An actuator wire turns round this part and pulls it with up to 134 N. The wire is a pair of 0.51 mm strands side by side, live at 3.5 V and up to 90 °C hot, and it must not touch metal. The spool turns on a fixed brass journal, 8.9 mm across and 11 mm long, between a metal face and a wheel. The wire's middle lies 6 mm from that face, and the strands' centres must run 8 mm from the spool's axis. The next spool is 21.5 mm away when both journals are set alike. The journals are eccentric, to tension the wires, and can bring two spools 1.5 mm closer. Six go into each actuator, so 60 are made a year.

The wire needs an insulator that keeps its shape at 90 °C under a steady pull. Phenolic laminate does both, and it turns cleanly from rod.

The groove's root is 15.5 mm across, which brings the middle of a 0.51 mm strand to the radius asked for. The groove is 1.2 mm wide for two strands of 1.02 mm together, so they lie side by side. Rims of 17.5 mm make it 1 mm deep, twice the strand's thickness, and leave 4 mm to the next spool at equal settings, and 2.5 mm at worst.

The bore is 9 mm, with 0.1 mm of play on the journal. The spool is 10.9 mm long, 0.1 mm less than the journal, so the wheel can be tightened without gripping it. The pull of 134 N over 8.9 x 10.9 mm is 1.4 MPa.

CAD program (FreeCAD, mm):

```python
"""Guide spool. Keeps the hot, live wire off the metal round it. The end at z = 0 lies on the metal face."""

import FreeCAD as App
import Part
from FreeCAD import Vector

EDGE = 0.3  # broken edges
WIRE_Y = 23  # the wire's middle, from the actuator's middle plane
SPINE_T = 34  # the metal face lies half of this from the same plane
JOURNAL_D = 9
SPOOL_D, SPOOL_L = 17.5, 11
SPOOL_ROOT_D, SPOOL_GROOVE_W, SPOOL_FLOAT = 15.5, 1.2, 0.1


def turned(*corners):
    """The half section of a round piece, through corners (diameter, z) or (diameter, z, chamfer)."""
    spots = [Vector(corner[0] / 2, 0, corner[1]) for corner in corners]
    points = []
    for k, (corner, spot) in enumerate(zip(corners, spots)):
        if len(corner) == 2:
            points.append(spot)
        else:
            points += [spot + (spots[n % len(spots)] - spot).normalize() * corner[2] for n in (k - 1, k + 1)]
    return Part.Face(Part.makePolygon(points + points[:1]))


low, high = (WIRE_Y - SPINE_T / 2 + end * SPOOL_GROOVE_W / 2 for end in (-1, 1))
top = SPOOL_L - SPOOL_FLOAT
half = turned((JOURNAL_D, 0), (SPOOL_D, 0, EDGE), (SPOOL_D, low), (SPOOL_ROOT_D, low), (SPOOL_ROOT_D, high), (SPOOL_D, high),
              (SPOOL_D, top, EDGE), (JOURNAL_D, top, EDGE))
spool = half.revolve(Vector(0, 0, 0), Vector(0, 0, 1), 360)

result = spool
Part.show(result)
```
